A servo's metal sleeve, 40.6 × 20.2 mm outside, needs closing from below. Taking its lower edge as zero, the sleeve has a recess 0.6 mm deep that leaves 0.8 mm of wall all round, with corners of 2.1 mm radius. Four 2 mm screws pass up 2.6 mm inside the corners; their heads are 3 mm across and 0.7 mm high and must not stand out. A 0.8 mm circuit board, soldered to the motor above it, lies with its underside 0.4 mm below zero, and solder tips reach 0.2 mm lower. It is 37 × 17.2 mm, and its corners are cut out round the screws, to 5.25 mm in from the sleeve's outer faces. Two rubber toes press the board down 2.1 to 3.0 mm in from one end's outer face, 3.35 mm either side of the centre line. The rubber lead exit, in a 5.6 mm notch of that wall, must be squeezed from below at zero; just behind the wall, 1.1 to 1.9 mm in from the outer face, it hangs 0.8 mm lower, 7.8 mm wide. The piece may reach 4 mm below zero. Use is dry, up to 40 °C. 50,000 a year.

The cover should cost as little height as possible, so it is a shallow PA6-GF30 moulding, 1.8 mm deep with a 0.9 mm floor.

The screws need more than that floor. Each corner has a pad 2.4 mm high, recessed 0.9 mm from below for the head, which leaves 1.5 mm of nylon under it. The pads stand 0.6 mm above the rim and also locate the cover in the sleeve's recess, with 0.1 mm of play a side.

A rib 8 mm long lies across the cover under the toes and supports the board's end at its proper height. Six small rests along the sides stop 0.25 mm short of the board. They leave room for variation in its height and catch it in a knock. The plain rim closes the notch and presses on the rubber.

The model, in build123d:

```python
"""Bottom cover.

z = 0 is its underside, so the sleeve's lower edge lies at z = 1.8.
x = 0 is the servo's output axis, 9.1 mm in from the outer face of the lead's end.
"""

from functools import cache
from build123d import *

CASE_LENGTH = 40.6
CASE_WIDTH = 20.2
CASE_RADIUS = 0.6
OUTPUT_FROM_END = 9.1
WALL = 1.1
SEAM = 0.15  # broken edge where two case sections meet
SLEEVE_BOTTOM = 1.8
ROOM_RADIUS = 1.3
REGISTER_PLAY = 0.1  # a side, of the corner pads in the sleeve's recess
REGISTER_RADIUS = 2.1
LIP = 0.8  # what is left of a wall round a register
SCREW_INSET = 2.6
GAP = 0.2  # of small reliefs and clearances
CABLE_END = -OUTPUT_FROM_END
CASE_MIDDLE = CABLE_END + CASE_LENGTH / 2
SCREW_PLACES = [(CASE_MIDDLE + i * (CASE_LENGTH / 2 - SCREW_INSET), j * (CASE_WIDTH / 2 - SCREW_INSET)) for i in (-1, 1) for j in (-1, 1)]
ROOF_EDGE = 0.3
PAD_RADIUS = 1.8
SCREW_CLEAR_D = 2.2
HEAD_RECESS = (3.3, 0.9)
HEAD_WALL = 0.8  # round that recess
HEAD_PAD_RADIUS = HEAD_RECESS[0] / 2 + HEAD_WALL
LOWER_REGISTER = 2.4  # floor of the recess for board and bottom cover
FLOOR = 0.9
BOARD_Z = 1.4
BOARD_SEAT = (-6.35, 1.1, 8)  # x, length and width of the rib that the rubber toes press the board onto
BOARD_REST = (1.1, 2.8)
BOARD_PLAY = 0.25  # over the rests, for the motor's length; they catch the board in a knock
BOARD_RESTS = [(x, y) for x in (3, 14, 24.5) for y in (-7.9, 7.9)]
BASE = (Align.CENTER, Align.CENTER, Align.MIN)


def level(z):
    return Plane.XY.offset(z)


def case_outline(inset=0, radius=CASE_RADIUS):
    with BuildSketch() as outline:
        with Locations((CASE_MIDDLE, 0)):
            RectangleRounded(CASE_LENGTH - 2 * inset, CASE_WIDTH - 2 * inset, radius)
    return outline.sketch


def corner_pads(inset, radius=PAD_RADIUS, corner=ROOM_RADIUS):
    """A pad round each case screw, filling its corner of the room."""
    room = case_outline(inset, corner)
    with BuildSketch() as pads:
        with Locations((CASE_MIDDLE, 0)):
            with GridLocations(CASE_LENGTH, CASE_WIDTH, 2, 2):
                RectangleRounded(2 * (SCREW_INSET + radius), 2 * (SCREW_INSET + radius), radius)
        add(room, mode=Mode.INTERSECT)
    return pads.sketch


@cache
def make_bottom_cover():
    outline, room, seats = case_outline(), case_outline(WALL, ROOM_RADIUS), corner_pads(WALL / 2, HEAD_PAD_RADIUS)
    pads = corner_pads(LIP + REGISTER_PLAY, HEAD_PAD_RADIUS, REGISTER_RADIUS - REGISTER_PLAY)
    with BuildPart() as cover:
        extrude(outline, SLEEVE_BOTTOM)
        fillet(cover.faces().sort_by(Axis.Z)[0].edges(), ROOF_EDGE)
        chamfer(cover.faces().sort_by(Axis.Z)[-1].edges(), SEAM)
        extrude(level(FLOOR) * room, SLEEVE_BOTTOM, mode=Mode.SUBTRACT)
        # corner pads, which register in the sleeve
        extrude(level(FLOOR) * seats, SLEEVE_BOTTOM - FLOOR)
        extrude(level(SLEEVE_BOTTOM) * pads, LOWER_REGISTER - SLEEVE_BOTTOM)
        chamfer(cover.edges().group_by(Axis.Z)[-1], GAP)
        # seat and rests for the board
        with Locations((BOARD_SEAT[0], 0, FLOOR)):
            Box(*BOARD_SEAT[1:], BOARD_Z - FLOOR, align=BASE)
        with BuildSketch(level(FLOOR)):
            with Locations(BOARD_RESTS):
                Rectangle(*BOARD_REST)
        extrude(amount=BOARD_Z - BOARD_PLAY - FLOOR)
        # holes of the case screws
        with Locations(Plane.XY.reverse()):
            with Locations([(x, -y) for x, y in SCREW_PLACES]):
                CounterBoreHole(SCREW_CLEAR_D / 2, HEAD_RECESS[0] / 2, HEAD_RECESS[1])
    return cover.part


result = make_bottom_cover()
```
